- Carries the control units in one end bay of a driverless vehicle.
- Datum: the middle of the bay on the part's top face; x across, y along the vehicle.
- Underneath: two 40 mm wide tubes along x, at y = ±105, with M5 rivet nuts at x = ±345.
- Room: 717 mm between the frame's posts.
- Units on top, each held by four M5 screws that reach 5 mm below its foot, all at y = ±65:
  - arm controller, 11 kg: x = -115 ± 178
  - vacuum pump, 1.4 kg: x = 128 ± 43
  - two wheel drives, 0.55 kg each: x = 212 ± 23 and 280 ± 23
- Four 14 mm posts with M6 threads in their ends, at (±320, ±65), carry a panel of about 10 kg.
- The units must come out from above. Dry, indoors.
- Quantity: 100 a year.

Strength doesn't decide this plate. About 24 kg over a 210 mm span gives only some 2 MPa in 5 mm steel. The threads decide it: the units must unscrew from above, with no loose nuts below, and 5 mm gives an M5 screw one diameter of thread.

The plate is S235, 713 x 244 mm, which leaves 2 mm to the posts on each side and rests on both tubes. The sixteen unit threads and the four 6.6 mm holes for the panel posts lie at y = ±65. The tubes' inner faces are at ±85, so screw ends and the post screws' heads hang free between them.

Four 6.5 mm holes for the M5 screws into the frame take up the error of a welded frame. The outline is cut by laser, the holes are drilled and tapped, and the plate is zinc plated.

The part in CadQuery (millimetres):

```python
"""Controller floor. The origin is at the vehicle's middle, level with the plate's underside; the brief's datum lies at (0, -295, 5)."""

import cadquery as cq

CLEAR = {3: 3.4, 4: 4.5, 5: 5.5, 6: 6.6, 8: 9, 10: 11}
LOOSE = 6.5  # for the M5 screws that hold sheet on the welded frame


def grid(dx, dy, x=0, y=0):
    return [(x + i * dx / 2, y + j * dy / 2) for i, j in ((-1, -1), (1, -1), (1, 1), (-1, 1))]


HALF_W, SKIN = 400, 1.5  # the body's half width, and its sheet
TUBE = 40
FRAME_X = HALF_W - SKIN - TUBE / 2  # the side tubes' middle
CROSS = 2 * FRAME_X - TUBE
FLOOR_YS = (190, 400)
FLOOR_SCREWS = (-345, 345)
FLOOR_T = 5
FLOOR_MID = sum(FLOOR_YS) / 2
PANEL_POSTS = grid(640, 130, 0, -FLOOR_MID)
FOOT_W = 16


def unit_holes(x, width, screws):
    """The flange screws of a bought box; screws: their distance along y."""
    return grid(width + FOOT_W, screws, x, -FLOOR_MID)


CONTROLLER = unit_holes(-115, 340, 130)
PUMP = unit_holes(128, 70, 130)
WHEEL_DRIVES = [p for x in (212, 280) for p in unit_holes(x, 30, 130)]

radius = 4

result = (
    cq.Workplane("XY", origin=(0, -FLOOR_MID, 0))
    .box(CROSS - 4, 244, FLOOR_T, centered=(True, True, False))
    .edges("|Z")
    .fillet(radius)
    .faces(">Z")
    .workplane(origin=(0, 0, FLOOR_T))
    .pushPoints([(x, -y) for x in FLOOR_SCREWS for y in FLOOR_YS])
    .hole(LOOSE)
    .pushPoints(CONTROLLER + PUMP + WHEEL_DRIVES)
    .hole(5)  # tapped through
    .pushPoints(PANEL_POSTS)
    .hole(CLEAR[6])
)
```
